Conveyor rollers on a cart turn on bearings that slide onto a fixed 25 mm h9 axle. Something has to keep each roller from wandering along that axle. At each end the bearing's face is 10 mm from the supporting web. The axle's ends have flats 22 mm apart, which sit in a slot in the web, 22.5 mm wide and open at the top. The roller is lowered in complete, so 1 mm of free play is wanted at each end.

Only the bearing's inner ring, 33.6 mm across, stands still. A retaining ring in front of the bearing leaves 41 mm clear. A sliding pallet pushes a roller sideways with about 0.7 kN. Fifteen rollers a cart and 60 carts a year make 1800 pieces.

A plain spacer ring on the axle is enough. Its length is the 10 mm space less 1 mm of play, so 9 mm.

The outside is 32 mm. That bears on the inner ring but stays inside its 33.6 mm edge, so it can't rub on the seal or the turning outer ring, and it passes the retaining ring with over 4 mm to spare. It is also wide enough to bridge the 22.5 mm slot and land on solid web at both sides, where 0.7 kN is only a few MPa.

The bore is 25.1 mm and slides on the axle by hand. The rings are turned from C45 bar, bored and parted off in one setting, then blackened. One end has 0.5 mm chamfers inside and out.

The model, in OpenSCAD:

```openscad
// Roller sleeve.

$fn = 96;

LEAD_IN = 1;
BEARING_FACE = 10;  // close to the web, so that the rated load tilts the axle in the bearing by only 8 minutes of arc
END_FLOAT = 1;  // at each end, so that a roller drops in freely
ROLLER_SLEEVE = [25.1, 32, BEARING_FACE - END_FLOAT];

// A turned ring, with both edges of its end chamfered.
module ring(bore, outside, start, end, chamfer) {
    rotate_extrude()
        polygon([
            [bore / 2, start],
            [outside / 2, start],
            [outside / 2, end - chamfer],
            [outside / 2 - chamfer, end],
            [bore / 2 + chamfer, end],
            [bore / 2, end - chamfer]
        ]);
}

ring(ROLLER_SLEEVE[0], ROLLER_SLEEVE[1], 0, ROLLER_SLEEVE[2], LEAD_IN / 2);
```
